We need the forearm half of a wrist-driven hand prosthesis, 200 a year, each to a scan. Datum: wrist axis, x to the fingers, y to the thumb, z out of the back of the hand.

- Forearm in its 1.4 mm liner: 70 by 48 mm at x = -74, top at z = 32.7, growing 1 % every 4 mm toward the elbow. The bare arm, 45 mm deep, must enter edgewise from below.
- Liner: eleven 4 mm studs, five of them in the wings, under the strap or close beside it.
- Drive beam on top: 30 mm wide, ending at x = -74. Its flat underside passes z = 33.9 at x = -47 and rises 5.7 degrees rearward. It has four M3 inserts, 6 mm deep, at y = ±8, the rear pair 23 mm behind x = -47.
- Cover hooks, 7 by 1 mm and 4 mm deep, barbed outward, each with a 3.2 by 1.6 mm stay 5.5 mm to either side: (-64, ±24, 33) and (-84, ±19, 37.5).
- Strap: 25 by 1.3 mm.

The beam brings up to 8.6 N m. Wet use; stay ahead of x = -110.

Every cuff differs, so I sinter it in PA12, standing on its end. The layers then run round the arm, the way the wings bend.

The wall is 2.2 mm. The underside is open over 109 degrees, with the thumb-side wing the shorter. That leaves about 50 mm between the edges at the strap, enough for the 45 mm arm and the liner's lips.

The beam lies on a tilted saddle inside a rim 1.5 mm high, which locates it with 0.25 mm of play. Over the 23 mm between screw pairs, 8.6 N m makes a couple of about 370 N. The screws come from inside; with their heads 3.6 mm below the saddle face, an M3 x 10 reaches 6.4 mm into the beam.

The strap folds round two bars that leave slots 26 by 3 mm. The stud holes in the wings are counterbored 1 mm, so the heads don't catch the webbing. The one at x = -81 lies behind the thumb-side bar, which starts 3 mm above the skin. I therefore cut these holes inward only, from 0.5 mm above the skin, so that the bar stays whole: a standard counterbore also cuts outward, here to 4.9 mm above the skin, and would take 1.9 mm of the bar's 2.8 mm and leave 0.9 mm over most of its width. Each cover hook gets a socket with an undercut and two side pockets. Six 3 mm vents let sweat out.

The model, in FreeCAD:

```python
"""Cuff."""

import math
import FreeCAD as App
import Part
from FreeCAD import Vector

GAP = 0.3  # between printed faces that move
LEAD_IN = 0.3
FIT = 0.25
CLOSE_FIT = 0.15
RIM_R = 0.8
STUD_D = 4
STUD_HEAD_D = 5.4
CUFF_VENTS = (-83, 0, 20)
VENT_PITCH = 8
VENT_GRID = (2, 3)
VENT_D = 3
TAIL_FRONT = -12  # the tail is the drive beam
TAIL_BACK = -74
TAIL_W = 30
TAIL_TOP = 45.3
TAIL_KEEL = 29
SADDLE_AT, SADDLE_TILT = (-47, 0, 33.9), 5.7  # the face on which it lies, under the front screws; it rises with the cuff
TAIL_SCREW_SPAN = 23
TAIL_SCREW_Y = 8
STRAP_X = -74
STRAP_W = 25
STRAP_SECTION, CUFF_APEX = (STRAP_X, -37.5, 37.5, -17.5, 35, 2.3), (326, 0, -5)  # the top and the thumb side follow the wearer's arm
CUFF_FRONT, CUFF_CONE = [(-28, -35, 35, -25, 31, 2.3), (-48, -36, 36, -21, 32, 2.3)], (-58, STRAP_X, -102)
CUFF_WALL = 2.2
CUFF_OPENING = (238, 347)  # degrees round the arm; the wing on the thumb side is short, so that the gap passes the forearm without spreading
CUFF_OUTLINE = [(-53, -30), (-47, 14), (-36, 42), (-98, 42), (-89, 14), (-89, -30)]
CUFF_CORNER_R = 20
SADDLE_FRONT, SADDLE_RIM, SADDLE_RIM_H, SADDLE_T = 4, 1.8, 1.5, 3.6  # from the front screws; its rim locates the tail; its depth over the screw heads
CUFF_STUDS = [*(((-91, 0, 7), (0, y, 7)) for y in (-3, 3)), ((-53, 0, 7), (0, 5, 2)), ((-53, 0, 7), (0, -4, 3)), ((-79, 0, 7), (0, 4, 3)), ((-79, 0, 7), (0, -4, 3))]
WING_STUDS, STUD_SINK = [(-55, 192), (-57, 225), (-82, 225), (-55, 358), (-81, 358)], 1  # x, degrees round the arm; they hold the liner's tips, and are sunk flush for the strap
STRAP_SLOT, STRAP_BAR_D, STRAP_BAR_ANGLES, STRAP_BAR_ARC, STRAP_POST = 3, 2.8, (176, 364), 8, 2.2
CUFF_CLIPS = [(-64, -24, 33), (-84, -19, 37.5), (-64, 24, 33), (-84, 19, 37.5)]  # the front pair stands wider, so the cover fits one way only
CLIP_T, CLIP_W, CLIP_L, CLIP_BARB, CLIP_LIP, CLIP_SLOPE = 1, 7, 4, 0.85, 1.2, 25  # the barb's back slopes, so that a firm pull takes the cover off
STAY_W, STAY_T, STAY_SINK, STAY_GAP, SOCKET_WALL = 3.2, 1.6, 2.8, 1.2, 1.3  # the stays beside each hook
TAIL_SCREW_CLEAR, TAIL_SCREW_HEAD = 3.4, 6.72  # ISO 10642
SADDLE = App.Placement(Vector(*SADDLE_AT), App.Rotation(Vector(0, 1, 0), SADDLE_TILT))
TAIL_SCREWS = [(x, y) for x in (0, -TAIL_SCREW_SPAN) for y in (-TAIL_SCREW_Y, TAIL_SCREW_Y)]
TAIL_SEATS = [SADDLE * App.Placement(Vector(x, y, 0), App.Rotation(Vector(1, 0, 0), 180)) for x, y in TAIL_SCREWS]  # the screws come from inside the cuff, and the liner covers their heads
UNDER_SADDLE = App.Placement(Vector(0, 0, SADDLE_T), App.Rotation())


def polar(radius, angle):
    return radius * math.cos(math.radians(angle)), radius * math.sin(math.radians(angle))


def blend(rows, steps, count):
    """Rows at even steps, on smooth curves that pass through the given rows and don't overshoot them."""
    rates = [[(v - u) / h for u, v in zip(a, b)] for a, b, h in zip(rows, rows[1:], steps)]
    slopes = [rates[0], *([2 * p * q / (p + q) if p * q > 0 else 0 for p, q in zip(a, b)] for a, b in zip(rates, rates[1:])), rates[-1]]
    out = []
    for i in range(count):
        s, k = i * sum(steps) / (count - 1), 0
        while k < len(steps) - 1 and s > steps[k]:
            s, k = s - steps[k], k + 1
        t, h = s / steps[k], steps[k]
        out.append([(1 + 2 * t) * (1 - t) ** 2 * a + t * (1 - t) ** 2 * h * p + t * t * (3 - 2 * t) * b + t * t * (t - 1) * h * q
                    for a, b, p, q in zip(rows[k], rows[k + 1], slopes[k], slopes[k + 1])])
    return out


def even(rows, count):
    return blend(rows, [math.hypot(b[0] - a[0], max(abs(v - u) for u, v in zip(a[1:5], b[1:5]))) for a, b in zip(rows, rows[1:])], count)


def hoop(points):
    curve = Part.BSplineCurve()
    curve.interpolate(Points=points, PeriodicFlag=True, Parameters=[float(i) for i in range(len(points) + 1)])
    return curve.toShape()


def on_oval(row, angle):
    """A point of the section (x, y0, y1, z0, z1, fullness); the angle runs from +Y over +Z."""
    x, y0, y1, z0, z1, full = row
    c, s = polar(1, angle)
    r = (abs(c) ** full + abs(s) ** full) ** (-1 / full)
    return Vector(x, (y0 + y1) / 2 + (y1 - y0) / 2 * r * c, (z0 + z1) / 2 + (z1 - z0) / 2 * r * s)


def body(rows, depth=0.0, count=14):
    """A smooth solid along X through the sections, or the room that lies depth under its skin."""
    rows, sections = even(rows, count), []
    for k, row in enumerate(rows):
        a, b = rows[max(k - 1, 0)], rows[min(k + 1, count - 1)]
        sunk = [row[i] + depth * math.hypot(1, (b[i] - a[i]) / (b[0] - a[0])) * (1 if i % 2 else -1) for i in range(1, 5)]
        sections.append(Part.Wire([hoop([on_oval((row[0], *sunk, row[5]), 270 + 22.5 * i) for i in range(16)])]))
    return Part.makeLoft(sections, True, False, False, 8)


def cone_scale(x):
    return (CUFF_APEX[0] - x) / (CUFF_APEX[0] - STRAP_X)


def cuff_body(depth):
    _, y0, y1, z0, z1, full = STRAP_SECTION
    cone = [(x, y0 * cone_scale(x), y1 * cone_scale(x), *(CUFF_APEX[2] + (z - CUFF_APEX[2]) * cone_scale(x) for z in (z0, z1)), full) for x in CUFF_CONE]
    return body(CUFF_FRONT + cone, depth)


def along_cone(wire, start, end):
    """An outline at the middle of the strap, drawn out along the cuff's cone from start to end of it."""
    return Part.makeLoft([wire.scaled(cone_scale(STRAP_X + x), Vector(*CUFF_APEX)) for x in (start, end)], True, True)


def skin_points(solid, rays):
    """Points where the rays leave the solid, each with the skin's outward normal."""
    skin = max(solid.Faces, key=lambda f: f.Area)
    hits = []
    for start, way in rays:
        start, way = Vector(*start), Vector(*way).normalize()
        inside = solid.common(Part.makeLine(start, start + way * 100))
        point = max((v.Point for v in inside.Vertexes), key=lambda p: p.dot(way))
        normal = skin.normalAt(*skin.Surface.parameter(point))
        if normal.dot(way) < 0:
            normal = normal * -1
        hits.append((point, normal))
    return hits


def countersunk_hole(above, depth):
    """Room for a countersunk screw whose head ends at z = 0."""
    r, clear = TAIL_SCREW_HEAD / 2, TAIL_SCREW_CLEAR / 2
    head = Part.makeCylinder(r, above)
    sink = Part.makeCone(clear, r, r - clear, Vector(0, 0, clear - r))
    shank = Part.makeCylinder(clear, depth + clear - r, Vector(0, 0, -depth))
    return head.multiFuse([sink, shank]).removeSplitter()


def vents(start):
    """A grid of holes from a point inside the arm out through the top wall."""
    columns, rows = VENT_GRID
    return [Part.makeCylinder(VENT_D / 2, 25, Vector(*start) + Vector((i - (columns - 1) / 2) * VENT_PITCH, (j - (rows - 1) / 2) * VENT_PITCH, 0))
            for i in range(columns) for j in range(rows)]


def clip_places(clips):
    """The barbs point outward."""
    return [App.Placement(Vector(x, y, z), App.Rotation(Vector(0, 0, 1), math.copysign(90, y))) for x, y, z in clips]


STAY_PITCH = CLIP_W + STAY_T + 2 * STAY_GAP


def clip_block(height):
    width, length = STAY_W + 2 * (CLOSE_FIT + SOCKET_WALL), STAY_PITCH + STAY_T + 2 * (GAP + SOCKET_WALL)
    block = Part.makeBox(width, length, height, Vector(-width / 2, -length / 2, -height))
    return block.makeFillet(1, [e for e in block.Edges if e.BoundBox.ZLength > height / 2])


def clip_socket():
    """Slot, lead-in and window for a clip whose barb points to +X, and the pockets that locate its stays."""
    face, back, floor, slope = CLIP_T / 2 + CLOSE_FIT, -STAY_W / 2 - CLOSE_FIT, -CLIP_L - GAP, math.tan(math.radians(CLIP_SLOPE))
    half = CLIP_W / 2 + STAY_GAP - GAP
    outline = [(back, 0), (back, floor), (4, floor), (4, -CLIP_LIP - CLIP_BARB * slope), (face + CLIP_BARB, -CLIP_LIP - CLIP_BARB * slope), (face, -CLIP_LIP), (face, -LEAD_IN), (face + LEAD_IN, 0), (back, 0)]
    slot = Part.Face(Part.makePolygon([Vector(x, -half, z) for x, z in outline])).extrude(Vector(0, 2 * half, 0))
    width, length = STAY_W + 2 * CLOSE_FIT, STAY_T + 2 * GAP
    pockets = [Part.makeBox(width, length, STAY_SINK, Vector(-width / 2, y - length / 2, -STAY_SINK)) for y in (-STAY_PITCH / 2, STAY_PITCH / 2)]
    return slot.multiFuse(pockets).removeSplitter()


def tail_block(margin, bottom):
    """The tail's plan, drawn up from the bottom."""
    block = Part.makeBox(TAIL_FRONT - TAIL_BACK + margin, TAIL_W + 2 * margin, TAIL_TOP - TAIL_KEEL, Vector(TAIL_BACK - margin, -TAIL_W / 2 - margin, bottom))
    corners = [e for e in block.Edges if e.BoundBox.ZLength > 1 and e.CenterOfMass.x < TAIL_BACK + 1]
    return block.makeFillet(4 + margin, corners)


def cuff_trim():
    """The outline of the cuff: shaped from the side and open under the wrist."""
    centre, (first, last) = Vector(0, 0, sum(STRAP_SECTION[3:5]) / 2), CUFF_OPENING
    side = Part.makePolygon([Vector(x, -50, z) for x, z in CUFF_OUTLINE + CUFF_OUTLINE[:1]])
    trim = Part.Face(side).extrude(Vector(0, 100, 0))
    corners = [e for e in trim.Edges if abs(e.CenterOfMass.y) < 0.01 and abs(e.CenterOfMass.z - CUFF_OUTLINE[1][1]) < 0.01]
    trim = trim.makeFillet(CUFF_CORNER_R, corners)
    wedge = [centre, *(centre + Vector(0, *polar(80, angle)) for angle in (first, (first + last) / 2, last)), centre]
    trim = trim.cut(Part.Face(Part.makePolygon(wedge)).extrude(Vector(-120, 0, 0)))
    trim = trim.cut(Part.makeCylinder(18, 120, centre + Vector(-120, 0, 0), Vector(1, 0, 0)))
    tips = []
    for e in trim.Edges:
        if isinstance(e.Curve, Part.Line) and e.CenterOfMass.z < 0:
            way = e.tangentAt(e.FirstParameter)
            if abs(way.y) > 0.3 and abs(way.z) > 0.3:
                tips.append(e)
    return trim.makeFillet(5, tips)


STRAP_BAR_OUT = STRAP_SLOT + STRAP_BAR_D / 2


def strap_point(angle, out):
    """A point that stands out from the cuff under the strap."""
    point, way = on_oval(STRAP_SECTION, angle), on_oval(STRAP_SECTION, angle + 0.1) - on_oval(STRAP_SECTION, angle - 0.1)
    return point + Vector(0, way.z, -way.y).normalize() * out


def arc_slot(points, width):
    """The outline of a slot with round ends along the arc through three points."""
    centre = Part.Circle(*points).Center
    rays = [(p - centre).normalize() * (width / 2) for p in points]
    outer = [p + ray for p, ray in zip(points, rays)]
    inner = [p - ray for p, ray in zip(points, rays)]
    tips = []
    for k in (0, 2):
        way = rays[k].cross(Vector(1, 0, 0))
        if way.dot(points[1] - points[k]) > 0:
            way = way * -1
        tips.append(points[k] + way)
    arcs = [Part.Arc(*outer), Part.Arc(outer[2], tips[1], inner[2]), Part.Arc(inner[2], inner[1], inner[0]), Part.Arc(inner[0], tips[0], outer[0])]
    return Part.Wire([arc.toShape() for arc in arcs])


def strap_lug(angle, way):
    """A flat bar on two posts, which the strap folds round; it reaches from angle toward the underside of the wrist."""
    bar = [strap_point(angle + way * STRAP_BAR_ARC * k / 2, STRAP_BAR_OUT) for k in range(3)]
    feet = [strap_point(angle + way * step, -1) for step in (STRAP_BAR_ARC + 4, -4)]
    flat = arc_slot(bar, STRAP_BAR_D)
    top = [strap_point(angle - way * 3, STRAP_BAR_OUT), strap_point(angle + way * (STRAP_BAR_ARC + 3), STRAP_BAR_OUT)]
    post = [arc_slot(bar, STRAP_BAR_D + 1.6), Part.makePolygon([*top, *feet, top[0]])]
    half = STRAP_W / 2 + 0.5
    lug = along_cone(flat, -half - 0.5, half + 0.5)
    return lug.multiFuse([along_cone(wire, side * half, side * (half + STRAP_POST)) for side in (-1, 1) for wire in post]).removeSplitter()


def wing_rays():
    return [((x, 0, sum(STRAP_SECTION[3:5]) / 2), (0, *polar(1, angle))) for x, angle in WING_STUDS]


clips = clip_places(CUFF_CLIPS)
outside = cuff_body(0)
cuff = outside.common(cuff_trim())
skin = max((f for f in cuff.Faces if isinstance(f.Surface, Part.BSplineSurface)), key=lambda f: f.Area)
cuff = cuff.makeFillet(RIM_R, skin.Edges)

# the saddle, on which the drive beam lies inside a low rim
below_rim = Part.makeBox(200, 100, 50, Vector(-100, -50, SADDLE_RIM_H - 50)).transformed(SADDLE.toMatrix())
above_saddle = Part.makeBox(200, 100, 50, Vector(-100, -50, 0)).transformed(SADDLE.toMatrix())
behind_front = Part.makeBox(100, 100, 100, Vector(SADDLE_AT[0] + SADDLE_FRONT - 100, -50, 0))
saddle = tail_block(FIT + SADDLE_RIM, TAIL_KEEL - 1).common(below_rim).common(behind_front)
saddle = saddle.cut(tail_block(FIT, TAIL_KEEL).common(above_saddle))

lugs = [strap_lug(angle, way) for angle, way in zip(STRAP_BAR_ANGLES, (1, -1))]
blocks = [clip_block(11).transformed(place.toMatrix()) for place in clips]
cuff = cuff.multiFuse([saddle, *lugs, *blocks]).removeSplitter()
cuff = cuff.cut(cuff_body(CUFF_WALL))
cuff = cuff.cut([clip_socket().transformed(place.toMatrix()) for place in clips])
cuff = cuff.cut([countersunk_hole(2, SADDLE_T + 1).transformed((seat * UNDER_SADDLE).toMatrix()) for seat in TAIL_SEATS])
for point, normal in skin_points(outside, CUFF_STUDS):
    cuff = cuff.cut(Part.makeCylinder(STUD_D / 2 + 0.1, 4 * CUFF_WALL, point - normal * (2 * CUFF_WALL), normal))
for point, normal in skin_points(outside, wing_rays()):  # cut inward only, to spare the strap bar over it
    for r, depth in ((STUD_D / 2 + 0.1, 2 * CUFF_WALL), (STUD_HEAD_D / 2 + 0.2, STUD_SINK + 0.5)):
        cuff = cuff.cut(Part.makeCylinder(r, depth, point + normal * 0.5, normal * -1))
cuff = cuff.cut(vents(CUFF_VENTS))

result = cuff.removeSplitter()
Part.show(result)
```
